- Covers two motors and their leads on the shoulder of a floor-mounted robot arm. Indoors, dust and oil mist; knocks only.
- Datum: x forward and y sideways from the base's turning axis, z up from the floor, in mm.
- Motor A: 130 square about x 150, z 450 up to y 151, then 78 square up to y 181. Motor B with its seat: 130 square about x 0, y 100 from z 327 up to z 520, then 78 square up to z 550.
- The open side meets a wall at y 30, whose edge runs from (x 166, z 292) to (230, 385) and up to z 530.
- Below stands a turning plate of radius 133, top at z 322, with a boss out to y 140 and up to z 323. A lug at its back, from x −142 to −90, reaches out to y 56 and up to z 323.
- M5 threads wait at (±21, 42, 559) facing up, (−135, 42, 460) facing back and (209, 68, 361) facing forward and down.
- 1,500 a year.

Two motors of different height and depth need one smooth cover, and 1,500 a year justifies a mould. I choose ABS, moulded in its final colour, with a 3 mm wall. It thins to 2.5 mm where the top and back slope, and to about 2.1 mm where these slopes round into the end, which ABS still fills.

The hood is a deep cup that draws along y, from the rim at y 30 to a closed end at y 192. Its sides have 1.5° of draft. The end's inner face is at y 189, 8 mm clear of motor A. The top stands at z 562 over motor B, then slopes down beyond y 146, where only the motor's lower part is left to cover.

The floor of the cup would run into the turning plate, so it is cut away up to z 327, out to y 142. That clears the plate by 5 mm, the lug by 4 mm and the boss by 2 mm at its end.

The four 5.5 mm screw holes lie across the pull. Drilling them afterwards avoids slides in the mould. The sprue sits in a 0.6 mm recess in the end, so its stub doesn't stand proud.

CAD program (FreeCAD, mm):

```python
"""Shoulder hood."""

import FreeCAD as App
import Part
from FreeCAD import Vector
from math import cos, radians, sin, tan

CLEARANCE = {3: 3.4, 4: 4.5, 5: 5.5, 6: 6.6, 8: 9, 10: 11, 12: 13.5, 16: 18}  # ISO 273 medium, but M16 is 0.5 wider


def inset(points, by):
    """An anticlockwise polygon with every side moved inward."""
    moved = []
    for k, point in enumerate(points):
        before, here, after = (Vector(*p[:2]) for p in (points[k - 1], point, points[(k + 1) % len(points)]))
        a, b = (Vector(0, 0, 1).cross(side).normalize() for side in (here - before, after - here))
        here = here + (a + b) * (by / (1 + a.dot(b)))
        moved.append((here.x, here.y, *point[2:]))
    return moved


def outline(points, radius=0):
    """A polygon with rounded corners; a third number on a point is its own radius."""
    turns = []
    for k, point in enumerate(points):
        before, here, after = (Vector(*p[:2]) for p in (points[k - 1], point, points[(k + 1) % len(points)]))
        r = point[2] if len(point) > 2 else radius
        a, b = (before - here).normalize(), (after - here).normalize()
        half = a.getAngle(b) / 2
        turns.append([here + a * (r / tan(half)), here + (a + b).normalize() * (r / sin(half) - r),
                      here + b * (r / tan(half))] if r else [here])
    edges = []
    for turn, following in zip(turns, turns[1:] + turns[:1]):
        if len(turn) == 3:
            edges.append(Part.Arc(*turn).toShape())
        edges.append(Part.LineSegment(turn[-1], following[0]).toShape())
    return Part.Wire(edges)


def ramp(table, at, blend=20):
    """The value of a broken line at a station, with its knees rounded over twice `blend`."""
    slopes = [0, *[(b[1] - a[1]) / (b[0] - a[0]) for a, b in zip(table, table[1:])], 0]
    value = table[0][1]
    for (knee, _), before, after in zip(table, slopes, slopes[1:]):
        past = at - knee
        value += (after - before) * (max(past, 0) if abs(past) >= blend else (past + blend) ** 2 / (4 * blend))
    return value


RIM_Y = 30
WALL_FRONT, WALL_TOP, WALL_KNEE, WALL_CHIN = 230, 530, 385, (166, 292)
HOOD_WALL, HOOD_DRAFT = 3, 1.5


def on_hood(a, b, share, y):
    """A point on the hood's side that runs from a to b along the rim, and the way out of the skin there."""
    side = Vector(b[0] - a[0], 0, b[1] - a[1])
    out = side.cross(Vector(0, -1, 0)).normalize()
    lean = tan(radians(HOOD_DRAFT))
    point = Vector(a[0], y, a[1]) + side * share - out * (lean * (y - RIM_Y))
    return point, (out + Vector(0, lean, 0)).normalize()


CHIN_SCREW = (WALL_CHIN, (WALL_FRONT, WALL_KNEE), 0.72, 68)
HOOD_END, HOOD_EDGE, HOOD_TOP, HOOD_BACK, HOOD_BOTTOM = 192, 18, 562, -138, 318
HOOD_SPRUE_AT = (54, 433)
HOOD_SIDES = {  # how each side runs with y, before its draft
    "front": [(160, WALL_FRONT), (210, 208)],
    "low top": [(160, WALL_TOP), (210, 508)],
    "high top": [(146, HOOD_TOP), (210, 520)],
    "back": [(98, HOOD_BACK), (210, -66)],
    "bottom": [(176, HOOD_BOTTOM), (210, 340)],
    "chin": [(45, WALL_CHIN[1]), (176, HOOD_BOTTOM - 2), (210, 338)],
}


def hood_section(y):
    front, low, high, back, bottom, chin = (ramp(table, y, 12) for table in HOOD_SIDES.values())
    slope = (WALL_FRONT - WALL_CHIN[0]) / (WALL_KNEE - WALL_CHIN[1])
    return [(back, bottom, 24), (70, bottom, 40), (125, chin, 40), (front - slope * (WALL_KNEE - chin), chin, 24),
            (front, WALL_KNEE, 24), (front, low, 24), (118, low, 60), (48, high, 60), (-0.3 * (-back) - 5, high, 40),
            (back, high - 0.55 * (-back - 30), 24)]


def hood_body(wall):
    stations = [(y, 0) for y in range(RIM_Y, HOOD_END - HOOD_EDGE, 8)]
    stations += [(HOOD_END - HOOD_EDGE + (HOOD_EDGE - wall) * sin(radians(a)), (HOOD_EDGE - wall) * (1 - cos(radians(a))))
                 for a in (0, 25, 48, 68, 86)]
    sections = []
    for y, rounding in stations:
        by = wall + rounding + (y - RIM_Y) * tan(radians(HOOD_DRAFT))
        section = outline([(x, z, r - wall - rounding / 2) for x, z, r in inset(hood_section(y), by)])
        section.Placement = App.Placement(Vector(0, y, 0), App.Rotation(Vector(1, 0, 0), 90))
        sections.append(section)
    return Part.makeLoft(sections, True, False, False, 8)  # solid, not ruled, not closed, degree up to 8


def sprue_recess():
    x, z = HOOD_SPRUE_AT
    return Part.makeCone(20 / 2, 23 / 2, 1, Vector(x, HOOD_END - 0.6, z), Vector(0, 1, 0))


def shoulder_hood_notch():
    profile = outline([(-150, 0), (175, 0), (120, 80, 20), (76, 142, 20), (-150, 142)])
    return Part.Face(profile).extrude(Vector(0, 0, 327 - 270)).translated(Vector(0, 0, 270))


HOOD_TOP_SCREWS = [((30, HOOD_TOP), (-30, HOOD_TOP), share, 42) for share in (0.15, 0.85)]
HOOD_BACK_SCREWS = [((HOOD_BACK, 480), (HOOD_BACK, 440), 0.5, 42)]
HOOD_SCREWS = [on_hood(*screw) for screw in (*HOOD_TOP_SCREWS, *HOOD_BACK_SCREWS, CHIN_SCREW)]

part = hood_body(0).cut(hood_body(HOOD_WALL))
part = part.cut(shoulder_hood_notch()).cut(sprue_recess())
for point, out in HOOD_SCREWS:
    part = part.cut(Part.makeCylinder(CLEARANCE[5] / 2, 6, point + out, out * -1))

result = part
Part.show(result)
```
